This is the centre of a robot vacuum's side brush: it carries three soft arms and is driven by an upright shaft. 400,000 a year.

Datum: the shaft's lower end, 9.5 mm above the floor; up is positive.
- Shaft: 4.9 mm square with 0.5 mm corners, from 0 to 5.5. A felt washer surrounds the thicker shaft just above 5.5. One central 2.6 mm screw from below, head 4.9 x 2.2.
- Arms: three at 120°, rubber, 5 wide and 3.6 thick, sloping down 17° outward from 2.5 on the axis. Each has a cross key at its root, 7 wide and 2.2 long, starting 5.8 from the axis.
- A PP cap ring, 23.8 outside and 9.5 inside, is welded on at 2.7 to shut the arms in.
- Chassis recess: 26.8 across, above 3.0.

It turns at 150 rpm and may stall at 0.13 N m. It meets hair, grit and damp, and must stay clear of the floor by at least 5 mm.

The cap is PP, so the hub is too, and the two weld. It is moulded as a dish 24 mm across, whose underside is 6 mm above the floor.

The square socket is 5.0 mm wide, with a flared mouth. At stall it bears about 3 x 130 / (5² x 5.5) = 3 MPa, which is little for PP. The screw clamps a 1.4 mm web against the shaft's end, and its head sits in a 5.8 mm counterbore, nearly flush with the underside.

Each arm lies in a sloping seat 0.1 to 0.2 mm narrower than itself. The seat grips the rubber, and its wider inner end holds the key against pulling out. At the rim the seats run out into open gaps, about 6 mm wide, with sides leaning 3°. The mould's halves shut on those faces, so no slides are needed.

A neck 9 mm across rises through the cap ring to the felt. Three pockets between the arms take out thick plastic that would sink.

The part in CadQuery (millimetres):

```python
"""Brush hub. Here z is the height above the floor: the brief's datum, the shaft's lower end, lies at z = 9.5."""

import math
import cadquery as cq

DRAFT = 0.6
LEAD_IN = 0.3
SHUT_OFF = 3  # edges along which the mould's halves shut on each other lean so far
MEDIUM = (2.6, 2.05, 2.9, 5.4)
RECESS_Z = 16
BRUSH_HUB_R, BRUSH_HUB_Z, BRUSH_HUB_TOP, BRUSH_SQUARE, BRUSH_SEAT = 12, 6, 12.2, 4.9, 9.5
ARM_Z, ARM_SLOPE, ARM_ROOT, ARM_END, ARM_W, ARM_T = 12, 17, 5.8, 27.5, 5, 3.6


def level(z, x=0):
    return cq.Workplane("XY", origin=(x, 0, z))


def rounded(length, width):
    return cq.Sketch().rect(length, width).vertices().fillet(0.5)


def square(size):
    return rounded(size, size)


ARM = cq.Plane(cq.Location((0, 0, ARM_Z), (0, ARM_SLOPE, 0)))  # an arm lies along x, and slopes to the floor


def arm_seat(grow, lean):
    """The arm with its key; an upright seat is longer by what the sloping key leans."""
    height = top + 1 - BRUSH_HUB_Z
    x0, x1 = ARM_ROOT - grow - lean, ARM_ROOT + 2.2 + grow + lean / 3
    key = level(BRUSH_HUB_Z, (x0 + x1) / 2).placeSketch(rounded(x1 - x0, 7 + 2 * grow)).extrude(height, taper=-DRAFT)
    arm = (
        level(BRUSH_HUB_Z)
        .polyline([
            (ARM_ROOT + 1, -ARM_W / 2 - grow),
            (ARM_END, 0.2 - ARM_W / 2 - grow),
            (ARM_END, ARM_W / 2 - 0.2 + grow),
            (ARM_ROOT + 1, ARM_W / 2 + grow),
        ])
        .close()
        .extrude(height, taper=-DRAFT)
    )
    above = cq.Workplane(ARM).workplane(offset=-ARM_T / 2).rect(100, 40).extrude(40)
    return key.union(arm).intersect(above)


top = BRUSH_HUB_TOP
seat = arm_seat(-0.12, lean=0.85)

profile = (
    cq.Sketch()
    .polygon([
        (0, BRUSH_HUB_Z),
        (7, BRUSH_HUB_Z),
        (BRUSH_HUB_R, 7.8),
        (BRUSH_HUB_R - 0.1, top),
        (4.6, top),
        (4.5, RECESS_Z - 1),
        (0, RECESS_Z - 1),
        (0, BRUSH_HUB_Z),
    ])
    .vertices(cq.selectors.NearestToPointSelector((7, BRUSH_HUB_Z, 0)))
    .fillet(14)
    .reset()
    .vertices(cq.selectors.NearestToPointSelector((BRUSH_HUB_R, 7.8, 0)))
    .fillet(1)
    .reset()
)
hub = cq.Workplane("YZ").placeSketch(profile).revolve(360, (0, 0, 0), (0, 1, 0))

for k in range(3):
    hub = hub.cut(seat.rotate((0, 0, 0), (0, 0, 1), 120 * k))

arm_gaps = (
    level(BRUSH_HUB_Z - 0.1)
    .polarArray((8.9 + 14) / 2, 0, 360, 3)
    .rect(14 - 8.9, ARM_W + 1)
    .extrude(top + 1 - (BRUSH_HUB_Z - 0.1), taper=SHUT_OFF)
)
hub = hub.cut(arm_gaps)

# cored out
cores = (
    level(top)
    .polarArray(8 * math.cos(math.radians(8)), 60, 360, 3)
    .slot2D(2 * 8 * math.sin(math.radians(8)) + 4, 4, 90)
    .extrude(8.6 - top, taper=2)
)
hub = hub.cut(cores)

socket = level(RECESS_Z - 1).placeSketch(square(BRUSH_SQUARE + 0.1)).extrude(BRUSH_SEAT - (RECESS_Z - 1), taper=DRAFT)
lead_in = level(RECESS_Z - 1).placeSketch(square(BRUSH_SQUARE + 0.1 + 2 * LEAD_IN)).extrude(-0.6, taper=35)
hub = hub.cut(socket).cut(lead_in)

screw_hole = level(BRUSH_HUB_Z).circle(MEDIUM[2] / 2).extrude(BRUSH_SEAT - BRUSH_HUB_Z)
head_recess = level(BRUSH_HUB_Z).circle(5.8 / 2).extrude(BRUSH_SEAT - 1.4 - BRUSH_HUB_Z, taper=DRAFT)
hub = hub.cut(screw_hole).cut(head_recess)

result = hub
```
